- Two of these hang a 3.2 kg power strip on a rack.
- Rack: keyholes in sheet 1.5 to 2 mm thick, which take a 13 mm head and a 7 mm neck.
- Strip: steel back cover, 1.2 mm thick, with an M4 nut clinched in a 5.4 mm hole from inside. The nut's thread ends 2 mm inside the cover's inner surface.
- The rack's sheet seats 0.2 mm behind the cover's outer surface.
- An earthed rail lies 4.2 mm inside the cover's inner surface and must not be touched.
- Pulling a plug loads one peg with 75 N along its axis; the weight, 32 N, may hang on one peg.
- The peg is driven from outside. Dry indoor air.
- 20,000 a year.

A headed stud does this in one piece: cold-heading steel, headed, thread rolled, then zinc plated. The 13 mm head is less than twice the 7 mm neck, which heading can upset.

The neck is 2.5 mm long. Less the 0.2 mm gap, that leaves 0.3 mm of play on 2 mm sheet and 0.8 mm on 1.5 mm. The head is 2.5 mm thick, with edges rounded 0.5 mm to find the keyhole, and a 3 mm hexagon socket 2 mm deep.

The neck's shoulder seats on the cover round the nut's hole. A relief 3.1 mm across and 1 mm long lets it seat before the thread runs out. This is the weakest section: 75 / 7.5 = 10 MPa from the pull, and 32 x 2.2 / 2.9 = 24 MPa in bending from the weight. The stud is 5 mm long, so it fills the nut and ends 3.8 mm inside the cover, short of the rail.

CAD program (FreeCAD, mm):

```python
"""Peg. Shouldered button for the rack's keyhole, with an M4 stud."""

import math

import FreeCAD as App
import Part
from FreeCAD import Vector

M4 = 4
PEG_HEAD, PEG_NECK, PEG_SOCKET, PEG_R = (13, 2.5), (7, 2.5), (3, 2), 0.5  # for keyholes in sheet of 1.5 to 2
PEG_THREAD, PEG_RELIEF = 5, (3.1, 1)  # the relief lets the shoulder seat

top = PEG_NECK[1] + PEG_HEAD[1]
corner_r = PEG_SOCKET[0] / math.cos(math.pi / 6) / 2
corners = [
    Vector(corner_r * math.cos(i * math.pi / 3), corner_r * math.sin(i * math.pi / 3), top)
    for i in range(6)
]
socket = Part.Face(Part.makePolygon(corners + corners[:1])).extrude(Vector(0, 0, -PEG_SOCKET[1]))

neck = Part.makeCylinder(PEG_NECK[0] / 2, PEG_NECK[1])
head = Part.makeCylinder(PEG_HEAD[0] / 2, PEG_HEAD[1], Vector(0, 0, PEG_NECK[1]))
head = head.makeFillet(PEG_R, [e for e in head.Edges if isinstance(e.Curve, Part.Circle)])
relief = Part.makeCylinder(PEG_RELIEF[0] / 2, PEG_RELIEF[1], Vector(0, 0, -PEG_RELIEF[1]))
stud = Part.makeCylinder(M4 / 2, PEG_THREAD - PEG_RELIEF[1], Vector(0, 0, -PEG_THREAD))

result = neck.multiFuse([head, relief, stud]).cut(socket).removeSplitter()
Part.show(result)
```
